The brushes of a small DC motor sit on a thin plate inside its cast housing. Three identical mounts, 120° apart, must carry that plate and keep brush vibration out of the casting. We need 150,000 a year.

Measure from the inner face of the housing's end wall. The wall is 3.65 mm thick and has a 3.8 mm hole for each mount. The plate, 1.6 mm thick, must stay 8 mm clear of the wall. Its holes are also 3.8 mm wide and open to its edge. The recess's side wall is 3.8 mm from the hole's axis, its corner 3.3 mm.

The plate goes in with its mounts already on it. It then hides the wall, so the mounts can only be secured from outside, without loose parts.

Brush friction twists the plate with about 0.01 N m. Expect oil and grease traces, dust, and -20 to 50 °C.

One piece of soft rubber can isolate the plate and grip both holes. NBR withstands the oil and grease.

From the inside outward the mount has:

1. A 6.5 mm head, 1.5 mm thick, and a neck that slides into the plate's open hole from the edge.
2. A 6.5 mm body, 8 mm long, which sets the plate's distance from the wall. Its 3.25 mm radius just clears the recess's corner.
3. A second neck, through the wall. Both necks are 4.3 mm in 3.8 mm holes, so they are squeezed and can't rattle.
4. A 5.6 mm barb, which overlaps the hole's edge by 0.9 mm all round. Its cone, 1.8 mm long, eases it through.
5. A 3 mm tail, which passes the hole freely. Nearly 9 mm of it sticks out before the barb's cone reaches the wall, enough to grip and pull.

Being round, it leaves a mould split along its axis without slides.

CAD program (build123d, mm):

```python
"""Rubber mount. Rubber post of the brush plate; its tail pulls the barb through the housing's end wall.

Z points outward along the mount's axis; the wall's inner face is at z = -3.
"""

from build123d import *

BELL_R = 31.7
BELL_FLOOR = -3
BELL_CROWN = 2
MOUNT_R = 22.5
MOUNT_D = 6.5
MOUNT_NECK = 4.3
BARB_D = 5.6
TAIL_D = 3
TAIL_END = 14.5
PLATE_X = -12.6
PLATE_T = 1.6


def turned(points):
    """A solid of revolution about Z from (radius, z) corners."""
    with BuildPart() as p:
        with BuildSketch(Plane.XZ):
            Polygon(*points, align=None)
        revolve(axis=Axis.Z)
    return p.part


body, neck, tail, front = MOUNT_D / 2, MOUNT_NECK / 2, TAIL_D / 2, BELL_CROWN * (1 - MOUNT_R / (BELL_R + 2))

result = turned([(0, PLATE_X - 1.5), (body, PLATE_X - 1.5), (body, PLATE_X), (neck, PLATE_X), (neck, PLATE_X + PLATE_T), (body, PLATE_X + PLATE_T),
               (body, BELL_FLOOR), (neck, BELL_FLOOR), (neck, front), (BARB_D / 2, front), (BARB_D / 2, front + 0.6), (tail, front + 2.4),
               (tail, TAIL_END), (tail / 2, TAIL_END), (tail / 2, TAIL_END + 1), (0, TAIL_END + 1)])
```
